- A lift screw's nut raises a floor scrubber's brush deck through this part. At work the nut must be free to sit up to 30 mm lower in it, so that the deck floats.
- Datum: the screw's axis on the deck's top face.
- Nut: a block 39.5 wide, 24 deep and 10 high, its two upper edges along the depth rounded to 2.5 mm, which must not turn. With the deck up, its top is 41.5 mm above the datum.
- Screw: 8 mm, passing through and ending 1.5 mm above the deck.
- Deck: M5 screws come up through it 34 mm either side of the axis.
- An inductive switch, its near face 23.5 mm from the axis and 36.5 to 46.5 mm up, must see the part when the deck is up.
- Room: a plate 46.5 mm above the datum, with four M3 screw heads 1.65 mm high on its underside, 15.5 mm from the axis each way; guides 24 mm wide, centred 72 mm to one side and 88 mm to the other.
- Load: up to 200 N upward from the nut.
- Damp. Yearly need: 1,500.

The nut has to lift but never push down, so the part is a hat that simply lies on it. The top's underside is 41.5 mm above the deck. Less the nut's own 10 mm, that leaves 31.5 mm for floating.

The legs stand 40 mm apart inside, 0.25 mm clear of the nut on each side, and keep it from turning. Outside they are 44 mm apart, so one leg passes 1.5 mm from the switch. That favours steel, which an inductive switch sees best.

I laser cut it from 2 mm DC01, 30 mm wide, with four bends. Clinch nuts in the feet take the deck's screws from below. At 200 N each foot bends with 100 N × 12 mm over a modulus of 20 mm³, or 60 MPa against at least 140 MPa at yield. A 10 mm hole clears the lift screw, and the top stays 3 mm under the plate and 1.35 mm under its screw heads. Powder coat guards against damp.

CAD program (CadQuery, mm):

```python
"""Bridge. Its top lies loose on the lift's nut, and its sides keep the nut from turning.

The datum, where the screw's axis meets the deck's top face, is at (-12, 1, 101.5).
"""

import cadquery as cq

SHEET, BEND_R = 2, 2
HOOD_LAND = 101.5
LIFT_X = -12
LIFT_Y = 1
BRIDGE_TOP = 145
BRIDGE_HALF = 22
BRIDGE_W = 30
BRIDGE_SCREWS = [(LIFT_X + s * (BRIDGE_HALF + 12), LIFT_Y) for s in (-1, 1)]

CLINCH = {3: 4.2, 4: 5.4, 5: 6.4}  # holes for self-clinching nuts and standoffs
NUT_TOP = BRIDGE_TOP - SHEET

half = [
    (BRIDGE_HALF, BRIDGE_TOP),
    (BRIDGE_HALF, HOOD_LAND + SHEET),
    (BRIDGE_HALF + 20, HOOD_LAND + SHEET),
    (BRIDGE_HALF + 20, HOOD_LAND),
    (BRIDGE_HALF - SHEET, HOOD_LAND),
    (BRIDGE_HALF - SHEET, NUT_TOP),
]
bridge = (
    cq.Workplane("XZ", origin=(LIFT_X, LIFT_Y, 0))
    .polyline(half + [(-u, z) for u, z in half[::-1]])
    .close()
    .extrude(BRIDGE_W / 2, both=True)
)

# Insides of the four bends, then their outsides
inside = cq.selectors.BoxSelector(
    (LIFT_X - BRIDGE_HALF - 1, LIFT_Y - 1, HOOD_LAND + SHEET / 2),
    (LIFT_X + BRIDGE_HALF + 1, LIFT_Y + 1, BRIDGE_TOP - SHEET / 2),
)
bridge = bridge.edges("|Y").edges(inside).fillet(BEND_R)
bridge = bridge.edges("(|Y and (>Z or <Z)) exc (<X or >X)").fillet(BEND_R + SHEET)

bridge = (
    bridge.copyWorkplane(cq.Workplane("XY", origin=(0, 0, BRIDGE_TOP)))
    .pushPoints(BRIDGE_SCREWS)
    .hole(CLINCH[5])
    .pushPoints([(LIFT_X, LIFT_Y)])
    .hole(10)
)

result = bridge
```
